A servo motor turns the waist of a welding robot through a spur pair, and this is the small gear on the motor's shaft. The shaft is 22 mm in diameter and reaches 35 mm beyond its shoulder, with a 6 mm key and an M6 thread in its end. The mating gear has 76 teeth of module 2, runs on a centre distance of 100 mm, and its 14 mm wide teeth lie 27 to 41 mm from that shoulder. The room round the shaft is 58 mm in diameter, and the reducer's face lies 45 mm from the shoulder. Peak torque is 12 N m, at up to 4,000 rpm, with frequent reversals in grease. Play between the teeth shows at the welding torch, so the gear must not shift on its shaft. 400 a year.

A centre distance of 100 mm at module 2 leaves 24 teeth for the pinion. The peak tooth force is 12 / 0.024 = 500 N, which bends the tooth to only about 50 MPa. Reversals and wear matter more, so it is 16MnCr5, hobbed and case-hardened, with the bore ground afterwards. The flanks are not ground. Each tooth is hobbed 0.07 mm thin to leave room for growth in hardening.

The teeth are 16 mm wide and overlap the mating gear by 1 mm at each side. A 40 mm hub, smaller than the 43 mm root circle so that the hob runs out freely, takes the total length to 42 mm and rests on the shaft's shoulder.

At the other end a 31 mm recess, 6 mm deep, takes an end washer. Its floor stands 1 mm beyond the shaft's end, so the screw pulls the pinion against the shoulder and not the washer against the shaft. The screw must have a button head: on the 4 mm washer it stands 1.3 mm proud of the pinion and clears the reducer's face by 1.7 mm, where a cap head would strike it. A broached keyway carries the torque, and an M6 set screw in the hub presses on the key.

The part in build123d (millimetres):

```python
"""J1 pinion, on the waist's motor. Its toothed end stands on z = 0, and the shaft's shoulder is at z = 42."""

import math
from typing import NamedTuple
from build123d import *

PITCH = {3: 0.5, 4: 0.7, 5: 0.8, 6: 1, 8: 1.25, 10: 1.5, 12: 1.75, 16: 2}
END_WASHER = {5: (5.3, 20, 3), 6: (6.4, 30, 4)}  # they draw the pinions against the shoulders of their shafts
CENTRE = [(0, 0)]


class Holes(NamedTuple):
    """Holes along an axis, from the level of their mouth to that of their end. Spots are (y, z), (x, z) or (x, y)."""
    axis: str
    spots: list
    mouth: float
    end: float
    d: float
    tap: bool = False
    sink: tuple = ()  # counterbore: diameter, level of its floor
    lead: float = 0  # lead-in chamfer

    @property
    def way(self):
        return 1 if self.end > self.mouth else -1

    @property
    def drilled(self):
        return self.end + self.way * 3 * PITCH[self.d] if self.tap else self.end


def tap_drill(m):
    return round(m - PITCH[m] + 0.01, 1)


def tapped(axis, spots, m, mouth, end):
    return Holes(axis, spots, mouth, end, m, tap=True)


def seat(axis, spot, d, mouth, end, lead=0.8):
    return Holes(axis, [spot], mouth, end, d, lead=lead)


def polar(r, angle, centre=(0, 0)):
    return centre[0] + r * math.cos(math.radians(angle)), centre[1] + r * math.sin(math.radians(angle))


class Servo(NamedTuple):
    side: float
    across: float  # over the four cut corners of the body
    flange: float
    pcd: float
    screw: int
    pilot: float
    pilot_h: float
    shaft: float
    shaft_l: float
    stator_l: float
    brake_l: float
    cap: float
    cap_l: float
    key: tuple  # width, length, depth in the shaft, depth in the hub
    end_screw: int

    @property
    def shoulder(self):
        """Diameter and level of the step in the shaft."""
        return self.shaft + 3, self.pilot_h + 1


LARGE = Servo(130, 130, 14, 145, 8, 110, 4, 22, 40, 102, 38, 84, 44, (6, 32, 3.5, 2.8), 6)  # the waist's motor
J1_MODULE = 2
J1_PINION_TEETH = 24
BACKLASH = 0.07  # off each tooth as hobbed: the flanks aren't ground, and hardening takes part of it back


def point(axis, spot, level):
    return Vector({"X": (level, *spot), "Y": (spot[0], level, spot[1]), "Z": (*spot, level)}[axis])


def plane(axis, level=0):
    return {"X": Plane.YZ.offset(level), "Y": Plane.XZ.offset(-level), "Z": Plane.XY.offset(level)}[axis]


def mount(axis, spot, level, way=1, turn=0):
    """A frame at the spot with its z along the axis (way 1) or against it, and its x at the angle turn in the plane of the spots."""
    across = point(axis, polar(1, turn), 0)
    return Location(Plane(point(axis, spot, level), x_dir=across, z_dir=point(axis, (0, 0), way)))


def outline(corners):
    """A face through corners (u, v), or (u, v, radius) where they are rounded."""
    with BuildSketch() as shape:
        Polygon(*[c[:2] for c in corners], align=None)
        for r in sorted({c[2] for c in corners if len(c) > 2 and c[2]}):
            fillet([v for v in shape.vertices() if any(c[2:] == (r,) and math.dist(c[:2], (v.X, v.Y)) < 1e-5 for c in corners)], r)
    face = shape.face()
    return face if face.normal_at().Z > 0 else -face


def rounded(corners, r):
    return [(*c, r) for c in corners]


def span(u0, u1, v0, v1, r=0):
    return rounded([(u0, v0), (u1, v0), (u1, v1), (u0, v1)], r)


def prism(axis, shape, start, end, taper=0, mode=Mode.ADD):
    """Extrudes corners or a face along an axis; with a taper it narrows from start to end."""
    face = plane(axis, start) * (outline(shape) if isinstance(shape, list) else shape)
    way = point(axis, (0, 0), 1 if end > start else -1)
    extrude(face if face.normal_at().dot(way) > 0 else -face, amount=abs(end - start), taper=taper, mode=mode)


def turned(axis, profile, spot=(0, 0), mode=Mode.ADD):
    """Revolves a half section, given as (radius, level) or (radius, level, corner radius), about an axis through the spot."""
    frame = Plane(point(axis, spot, 0), x_dir=point(axis, (1, 0), 0), z_dir=point(axis, (1, 0), 0).cross(point(axis, (0, 0), 1)))
    revolve(frame * outline(profile), Axis(frame.origin, frame.y_dir), mode=mode)


def hole_section(h):
    """Half a hole, as (radius, depth): counterbore or lead-in, the hole, and the tap drill's run-out."""
    r, deep = h.d / 2, abs(h.end - h.mouth)
    mouth = [(h.sink[0] / 2, 0), (h.sink[0] / 2, abs(h.sink[1] - h.mouth)), (r, abs(h.sink[1] - h.mouth))] if h.sink else [(r + h.lead, 0), (r, h.lead)] if h.lead else [(r, 0)]
    run_out = [(tap_drill(h.d) / 2, deep), (tap_drill(h.d) / 2, abs(h.drilled - h.mouth))] if h.tap else []
    return [(0, 0), *mouth, (r, deep), *run_out, (0, abs(h.drilled - h.mouth))]


def cut_holes(*groups):
    for h in groups:
        cutter = Solid.revolve(Plane.XZ * Face(Wire.make_polygon(hole_section(h))), 360, Axis.Z)
        add([mount(h.axis, s, h.mouth, h.way) * cutter for s in h.spots], mode=Mode.SUBTRACT)


def gear_face(module, teeth):
    """Involute teeth of 20 degrees, one on +x, with the hob's root fillet."""
    pitch_r, alpha = module * teeth / 2, math.radians(20)
    base_r, tip_r, root_r = pitch_r * math.cos(alpha), pitch_r + module, pitch_r - 1.25 * module

    def half(r):
        a = math.acos(min(base_r / r, 1))
        return math.degrees((math.pi * module / 2 - BACKLASH) / (2 * pitch_r) + math.tan(alpha) - alpha - math.tan(a) + a)

    form_r = root_r + 0.45 * module
    foot = half(form_r) + math.degrees(0.33 * module / root_r)
    side = [(root_r, foot), (root_r + 0.13 * module, half(form_r) + 0.3 * (foot - half(form_r))), (form_r, half(form_r)), (pitch_r, half(pitch_r)), (tip_r, half(tip_r))]
    edges = []
    for k in range(teeth):
        mid = 360 * k / teeth
        up, down = [polar(r, mid - a) for r, a in side], [polar(r, mid + a) for r, a in side[::-1]]
        arcs = [up[:3], up[2:], [up[-1], polar(tip_r, mid), down[0]], down[:3], down[2:], [down[-1], polar(root_r, mid + 180 / teeth), polar(root_r, mid + 360 / teeth - foot)]]
        edges += [Edge.make_three_point_arc(*a) for a in arcs]
    return Face(Wire(edges))


J1_PINION = (16, 40, 42)


def set_screw_hole(sizes, servo):
    width, hub, length = sizes
    return tapped("X", [(0, (width + length) / 2)], 6, hub / 2, servo.shaft / 2 - 2)


def washer_room(sizes, servo):
    """Its floor stands 1 beyond the end of the shaft."""
    return Holes("Z", CENTRE, 0, sizes[2] - (servo.shaft_l - servo.shoulder[1]) - 1, END_WASHER[servo.end_screw][1] + 1)


module = J1_MODULE
teeth = J1_PINION_TEETH
sizes = J1_PINION
servo = LARGE

width, hub, length = sizes
with BuildPart() as gear:
    extrude(gear_face(module, teeth), amount=width)
    turned("Z", [(0, width), (hub / 2, width), (hub / 2, length - 0.5), (hub / 2 - 0.5, length), (0, length)])
    cut_holes(seat("Z", (0, 0), servo.shaft, length, 0, 0.5), washer_room(sizes, servo), set_screw_hole(sizes, servo))
    prism("Z", span(0, servo.shaft / 2 + servo.key[3], -servo.key[0] / 2, servo.key[0] / 2), 0, length, mode=Mode.SUBTRACT)  # keyway DIN 6885

result = gear.part
```
